- Closes the gap between an air purifier's box and the vented side panel, so that cleaned air leaves the robot instead of circling inside.
- Datum: the fan's axis, on the box's flat outer wall.
- The panel's inner face is 10.5 mm from that wall. It carries a foam frame 6.4 mm thick, which seals well when squeezed by about a third.
- The panel's slots fill a field 332.5 mm long and 110 mm high, centred 3 mm above the axis.
- Four fan screws stand at ±52.5 mm both ways, with heads 9.1 mm across and 3.8 mm high.
- The wall reaches 177 mm forward and 219 mm to the rear of the axis, and 61 mm above it.
- Dry air, no load beyond the foam's push.
- One on each side: 300 a year.

This is a spacer frame, and its thickness is what matters. At 6 mm it leaves 4.5 mm for the 6.4 mm foam, which is squeezed by 30%.

The opening is 335.5 by 114 mm and sits 1 mm above the fan's axis, so it just clears the whole field of slots. The frame is 7 mm wide all round: enough to bed the foam on, and narrow enough that its front end still rests on the box's wall.

The heads of the lower fan screws would reach 1 mm into the frame. I cut 11 mm round notches for them, and repeat these at the top, so that the piece fits either way up and on either side. It is milled from flat ABS sheet, with a 5 mm cutter that suits the opening's 3 mm corners, and taped to the box. A laser would melt the edges of ABS this thick and drive hydrogen cyanide out of it. The box's wall backs it, though the top strip by only 3 mm of its width, so it needs little stiffness of its own.

CAD program (build123d, mm):

```python
"""Vent collar. The origin is the middle of the opening, 1 mm above the fan's axis, on the box's wall; z points to the panel."""

import math
from build123d import *

SIDES = (-1, 1)
VENTS = 31
VENT_PITCH = 10.9
VENT_W = 5.5
VENT_H = 110
AIR_FAN = (120, 25, 105)
VENT_COLLAR_T = 6
Z = Vector(0, 0, 1)
CUT = Mode.SUBTRACT


def rounded_path(points, radii, closed=False):
    """Lines and arcs through the points; each corner is rounded by its radius."""
    stops, edges = [], []
    for k, (p, r) in enumerate(zip(points, radii)):
        if not r or not closed and k in (0, len(points) - 1):
            stops.append((p, None, p))
            continue
        back, on = (points[k - 1] - p).normalized(), (points[(k + 1) % len(points)] - p).normalized()
        half = math.radians(back.get_angle(on)) / 2
        stops.append((p + back * (r / math.tan(half)), p + (back + on).normalized() * (r / math.sin(half) - r), p + on * (r / math.tan(half))))
    for k, (a, mid, b) in enumerate(stops):
        if mid is not None:
            edges.append(Edge.make_three_point_arc(a, mid, b))
        ahead = stops[(k + 1) % len(stops)][0]
        if (closed or k + 1 < len(stops)) and (ahead - b).length > 1e-6:
            edges.append(Edge.make_line(b, ahead))
    return edges


def trace(*corners, closed=False):
    """A flat wire through corners (x, y) or (x, y, radius)."""
    return Wire(rounded_path([Vector(*c[:2]) for c in corners], [c[2] if len(c) > 2 else 0 for c in corners], closed))


def outline(*corners):
    """A flat face with those corners."""
    face = Face(trace(*corners, closed=True))
    return face if face.normal_at().Z > 0 else -face


def rectangle(x0, x1, y0, y1, r=0):
    return outline((x0, y0, r), (x1, y0, r), (x1, y1, r), (x0, y1, r))


def centred(x, y, w, h, r=0):
    return rectangle(x - w / 2, x + w / 2, y - h / 2, y + h / 2, r)


def along_z(face, z0, z1, mode=Mode.ADD, draft=0):
    """Extrudes a face drawn in (x, y)."""
    extrude(Plane.XY.offset(z0) * face, amount=z1 - z0, dir=Z, taper=draft, mode=mode)


def rods(points, d, way, length, mode=Mode.ADD):
    """Cylinders that start at the points."""
    add([Solid.make_cylinder(d / 2, length, Plane(p, z_dir=way)) for p in points], mode=mode)


def holes(points, d, way, depth):
    rods(points, d, way, depth, CUT)


def square(pitch):
    return [(a * pitch / 2, b * pitch / 2) for a in SIDES for b in SIDES]


t = VENT_COLLAR_T

w, h = (VENTS - 1) * VENT_PITCH + VENT_W + 3, VENT_H + 4
with BuildPart() as frame:
    along_z(centred(0, 0, w + 14, h + 14, 6), 0, t)
    along_z(centred(0, 0, w, h, 3), 0, t, CUT)
    holes([(x, y, 0) for x, y in square(AIR_FAN[2] + 2)], 11, Z, t)

result = frame.part
```
